Please design the upright at each front corner of an underwater vehicle's frame. It stands on a cross member and carries another, whose underside is 471 mm higher. Heights below are from its foot.

- Outer face: against a side plate, with M4 screws at 40 and 436 mm.
- Inner face, 15 mm from that plate: corner brackets with M4 screws at 13 and 458 mm, a small lamp's band with M4 screws at 111 and 167 mm, and a cable clip at 246 mm.

The lamp's height will be adjusted during the first dives. When the 27 kg vehicle is lifted by its lower members, each upright passes on a quarter of the weight, 66 N. It works in sea water and is rinsed afterwards. The frame's hardware is M4 with 15-series slot nuts. Six a year.

Seven M4 screws meet this piece on two opposite faces, and two of them must be able to move. A 15 by 15 T-slot profile takes them all in slot nuts, so the piece has no drilled hole at all. It also gives the 15 mm between plate and inner face directly.

It is sawn from anodised 6063 stock to 471 mm. That cut is the only operation, and it matters: the saw must leave square ends, because the two cross members bear on them. With no holes there is no left or right piece.

Strength does not decide the section. About 108 mm² of metal remains between the slots, so 66 N makes 0.6 MPa.

CAD program (FreeCAD, mm):

```python
"""Post. It stands along z with its origin at mid-length, 235.5 above the foot."""

import FreeCAD as App
import Part
from FreeCAD import Vector

HEIGHT = 540
RAIL, SLOT, LIP, SLOT_ROOM, SLOT_FLOOR = 15, 4.2, 1.3, 7.4, 2.9  # 15 series T-slot profile for M4
RAIL_CORE = 3.3
SILL_TOP = 54
POST_LENGTH = HEIGHT - RAIL - SILL_TOP


def rail_section():
    """Outline of a rail."""
    half, lip, room = RAIL / 2, RAIL / 2 - LIP, SLOT_ROOM / 2
    flank = [(SLOT / 2, half), (SLOT / 2, lip), (room, lip), (room, room + 0.9), (SLOT_FLOOR - 0.9, SLOT_FLOOR)]
    slot = [*flank, *((-u, v) for u, v in flank[::-1])]
    run = [(half - 0.6, half), *slot, (0.6 - half, half)]
    corners = []
    for cos, sin in ((1, 0), (0, 1), (-1, 0), (0, -1)):
        corners += [(u * cos - v * sin, u * sin + v * cos) for u, v in run]
    return corners


length = POST_LENGTH

corners = [Vector(x, y, -length / 2) for x, y in rail_section()]
outline = Part.Face(Part.makePolygon([*corners, corners[0]]))
rail = outline.extrude(Vector(0, 0, length))
core = Part.makeCylinder(RAIL_CORE / 2, length + 2, Vector(0, 0, -length / 2 - 1))

result = rail.cut(core)
Part.show(result)
```
